- Job: closes the motor end of a robot joint and holds the motor shaft's rear bearing.
- Datum: joint axis, and the housing's seat face at z = 0; z points away from the motor.
- Housing: 85 mm bore below z = 0; four M4 threads at 47.5 mm radius, 45° from the x axis; 104.8 mm free across above the seat.
- Bearing 30 × 42 × 7 at z = 3.7 to 10.7, held both ways. Allow 400 N of thrust.
- Below: a turning circlip, 44 mm across, reaches z = 0.4; brake spokes turn up to z = −2.6.
- Above: an encoder hub starts at z = 13.7.
- Carries a solenoid with an M8 × 1 nose, 5 mm long, at x = 36. Its pin takes 112 N sideways.
- Also carries three M3 board standoffs at 44.5 mm radius (70°, 170°, 290°) and a cooling block on two M3 at x = ±5.5, y = −34.
- 9,000 a year.

The bearing must run true to the 85 mm bore, so spigot, bearing seat and snap ring groove are turned in one chucking, from 6061-T6. The spigot is 1.5 mm high.

The plate is 4 mm thick. A boss of 54 mm rises to z = 12.2 round the bearing, leaving a 6 mm wall and 1.5 mm to the encoder hub. A 1.5 mm lip stops the bearing above and a snap ring stops it below. At 400 N the lip shears at 400 / (π × 42 × 1.5) = 2 MPa.

A 48 mm recess clears the circlip. The spigot's underside stays 1.1 mm above the spokes. Where the solenoid screws in, plate and spigot together are 5.5 mm thick, so its whole 5 mm nose has thread. The remaining holes follow the housing, standoffs and block.

CAD program (build123d, mm):

```python
"""Large rear plate."""

import functools
import math
from collections import namedtuple
from types import SimpleNamespace
from build123d import *

SHOULDER_OFFSET = 176
RUN_GAP = 0.5
REBATE = 1.6
RING_SHOWS = 2.5
SEAL_LAND, SEAL_LAP = 2, 1.8  # the land on the next link, and how far the slide ring lies on it
SEAM_RISE = 3
SEAL_WIDTH = 4
SEAL_STOP = 1.5
BULKHEAD = 4
PRELOAD_GAP = 1
PLATE = 4
PLATE_SPIGOT = 1.5
PLATE_LIP = 1.5
PLATE_SCREW = (4, 10)
WASHER = 1
SHIM = 0.5
DISC = 0.6
DISC_HUB = 3
ENCODER_GAP = 1.2
ENCODER_RING = 3
CHIP_HEIGHT = 1
RING_GAP = 0.5
SINK_SCREW = (3, 10)
SINK_SCREW_AT = (5.5, -34)
BOARD = 1.6
BIG = SimpleNamespace(
    name="Large", tube=(18, 22, 20), tube_press=0.05, tube_bearing=27, bore=24, nose_seal=(30, 37), cam_seat=35, cam_flat=16.5, seal=(40, 47), front=(40, 52, 7), rear=(30, 42, 7), snap=(1.5, 2.3, 0.6),
    stator=85, stator_bore=63, rotor_bore=51, winding=5.5, rim=2.2, lead_notch=15,
    brake_seat=35, brake_flat=16.3, washer=46, clip=1.5, groove=1, clip_edge=3.3, star=2, star_tip=38, spoke=8, spoke_root=10, pin_at=36,
    plate_r=52, plate_screw_at=47.5, plate_screw_angles=(45, 135, 225, 315), recess=48, plate_boss=54, nose_boss=29, hub=6,
    snap_edge=1.5, encoder_seat=28, disc=52, ring=36, set_screw_angle=157,
    board_r=51, board_flat=44, standoff=19, standoff_at=44.5, standoff_angles=(70, 170, 290), wire="AWG16",
    sockets={"J1": (-32.5, -17, 0), "J2": (-5, 27, 270), "J3": (25, -19, 270), "J4": (25, 6, 90), "J5": (26, -6, 0), "J6": (-20, 9, 90), "J7": (17, 14, 0)},
    ties={"J1": (-30, 19, 75, 10), "J2": (31, 20, -35, 10)})


def module(**sizes):
    """A module's sizes, with the levels of its parts stacked up from the output."""
    m = SimpleNamespace(**sizes)
    c = m.core
    m.start = m.lip + RUN_GAP
    m.land_r, m.land_top = m.r - REBATE, m.start + SEAL_LAND
    m.ring_width = m.start + SEAL_LAP
    m.tube_band = m.ring_width - RING_SHOWS
    m.gear_seat = m.lip + m.gear_length
    m.gear_face = m.lip + m.spline_width + 0.5
    m.gear_grip = m.gear_screw[1] - (m.gear_seat - m.gear_face)  # 2.7 diameters or more
    m.floor = m.gear_seat + BULKHEAD
    m.front_z = m.floor - c.front[2]
    m.preload_z = m.front_z - PRELOAD_GAP
    m.seal_z = m.preload_z - SEAL_STOP - SEAL_WIDTH
    m.cam_z = (m.lip + 5, m.lip + m.spline_width + 1)
    m.stator_z = m.floor + 1 + c.winding
    m.brake_z = m.stator_z + m.stack + c.winding
    m.spring_z = m.brake_z - m.brake_spring[1]
    m.clip_z = m.brake_z + 2 * WASHER + c.star + SHIM
    m.rear_z = m.clip_z + c.clip + c.clip_edge
    m.rear_top = m.rear_z + c.rear[2]
    m.disc_z = m.rear_top + c.snap[0] + c.snap_edge
    m.ring_z = m.disc_z + DISC_HUB + DISC + ENCODER_GAP
    m.board_z = m.ring_z + ENCODER_RING + RING_GAP + CHIP_HEIGHT
    m.board_top = m.board_z + BOARD
    m.plate_top = m.board_z - c.standoff
    m.plate_z = m.plate_top - PLATE
    m.seam_slope, m.top_slope = (math.tan(math.radians(a)) for a in (m.seam_angle, m.top_angle))
    m.seam_z = m.port_z + m.r + SEAM_RISE - m.r * m.seam_slope
    return m


LARGE = module(
    name="Large", core=BIG, r=75, port_z=92.3, port_x=SHOULDER_OFFSET - 92.3, crotch=4.4, lip=10, spigot=69, link_screw=(4, 10), link_screws=24, link_pin=(4, 10), band=210,
    seam_angle=18, top_angle=5, top=175, cap_taper=3, cap_screw_at=64, cap_screw_angles=(30, 90, 150, 210, 270, 330), pillar=0, cap_pad=None,
    gear=32, gear_r=71, gear_length=44, teeth_r=41, spline_r=55, spline_width=17, roller=4, gear_grams=2940, gear_torques=(281, 433, 841),
    gear_screw=(5, 40), gear_screw_at=66, out_screw=(5, 12), out_screw_at=49,
    stack=35, motor_torque=3.6, motor_grams=(553, 105, 283), amps=15, rated=270, peak=330, speed=120, brake_spring=(400, 3.5, 6.5))
PITCH = {2: 0.4, 3: 0.5, 4: 0.7, 5: 0.8, 6: 1, 8: 1.25}
FLIP = Rot(180, 0, 0)
Bore = namedtuple("Bore", "at d depth thread thread_depth pitch sink counterbore reamed", defaults=(0, 0, 0, 0, None, False))


def tapped(at, thread, length, through=False, pitch=None):
    pitch = pitch or PITCH[thread]
    return Bore(at, round(thread - pitch, 1), length + (0 if through else 2 * pitch), thread, length, pitch)


def clearance(at, thread, length, **more):
    return Bore(at, {3: 3.4, 4: 4.5, 5: 5.5, 6: 6.6}[thread], length, **more)


def on_face(radius, z, angles, down=False):
    return [Rot(0, 0, a) * Pos(radius, 0, z) * (FLIP if down else Location()) for a in angles]


def broken(profile):
    """Corners (r, z) or (r, z, chamfer) as plain corners."""
    corners = []
    for before, corner, after in zip(profile[-1:] + profile[:-1], profile, profile[1:] + profile[:1]):
        if len(corner) == 2:
            corners.append(corner)
            continue
        for other in (before, after):
            share = corner[2] / math.dist(corner[:2], other[:2])
            corners.append(tuple(corner[i] + (other[i] - corner[i]) * share for i in (0, 1)))
    return corners


def turned(profile, cast=False):
    """In a casting the third number of a corner is a radius."""
    with BuildPart() as part:
        with BuildSketch(Plane.XZ) as section:
            with BuildLine():
                Polyline(*([corner[:2] for corner in profile] if cast else broken(profile)), close=True)
            make_face()
            for r, z, radius in (corner for corner in profile if cast and len(corner) == 3):
                fillet(section.vertices().sort_by_distance((r, z, 0))[0], radius)
        revolve(axis=Axis.Z)
    return part.part


def ring_profile(inner, outer, length, edge=0):
    return [(d / 2, z, edge)[:3 if edge else 2] for d, z in ((inner, 0), (outer, 0), (outer, length), (inner, length))]


def ring(inner, outer, length, edge=0):
    return turned(ring_profile(inner, outer, length, edge))


@functools.cache
def bore_shape(d, depth, thread, thread_depth, sink, counterbore):
    mouth = (thread or d) / 2
    if counterbore:
        top = [(counterbore[0] / 2, 0.5), (counterbore[0] / 2, -counterbore[1]), (mouth, -counterbore[1])]
    else:
        top = [(sink / 2 + 0.1, 0.5), (sink / 2 + 0.1, 0.1), (mouth, mouth - sink / 2)] if sink else [(mouth, 0.5)]
    bottom = [(mouth, -thread_depth), (d / 2, -thread_depth), (d / 2, -depth)] if 0 < thread_depth < depth else [(mouth, -depth)]
    return turned([(0, 0.5), *top, *bottom, (0, -depth - 0.3 * d)])


def drilled(shape, bores):
    tools = [b.at * bore_shape(b.d, b.depth, b.thread, b.thread_depth, b.sink, b.counterbore) for b in bores]
    with BuildPart() as part:
        add(shape)
        add(tools, mode=Mode.SUBTRACT)
    return part.part


def rear_plate_profile(m):
    """The rear bearing locates the shaft both ways: its outer ring lies between the plate's lip and a snap ring."""
    c = m.core
    top, mouth, lip = (z - m.plate_z for z in (m.plate_top, m.rear_z - c.snap[0] - 1.2, m.rear_top))
    seat, boss = c.rear[1] / 2, lip + PLATE_LIP
    return [(c.recess / 2, -PLATE_SPIGOT), (c.stator / 2, -PLATE_SPIGOT, 0.4), (c.stator / 2, 0), (c.plate_r, 0, 0.3), (c.plate_r, top, 0.5), (c.plate_boss / 2, top),
            (c.plate_boss / 2, boss, 0.5), (seat - 2, boss), (seat - 2, lip), (seat, lip), (seat, mouth, 0.3), (c.recess / 2, mouth)]


def rear_plate_groove(m):
    """Root diameter, start and width."""
    c = m.core
    return c.rear[1] + 2 * c.snap[2], m.rear_z - c.snap[0] - m.plate_z, c.snap[0] + 0.1


def rear_plate_bores(m):
    c, top = m.core, m.plate_top - m.plate_z
    through = top + PLATE_SPIGOT + 1.5
    return [*[clearance(at, PLATE_SCREW[0], top + 0.5) for at in on_face(c.plate_screw_at, top, c.plate_screw_angles)],
            *[tapped(at, 3, through, True) for at in on_face(c.standoff_at, top, c.standoff_angles)],
            *[tapped(at, SINK_SCREW[0], through, True) for at in sink_screw_places(top) if c is BIG],
            tapped(Pos(c.pin_at, 0, top), 8, through, True, 1)]


def sink_screw_places(z):
    return [Pos(side * SINK_SCREW_AT[0], SINK_SCREW_AT[1], z) for side in (1, -1)]


m = LARGE

root, z, width = rear_plate_groove(m)
blank, groove = turned(rear_plate_profile(m)), Pos(0, 0, z) * ring(root - 6, root, width)
with BuildPart() as part:
    add(blank)
    add(groove, mode=Mode.SUBTRACT)

result = drilled(part.part, rear_plate_bores(m))
```
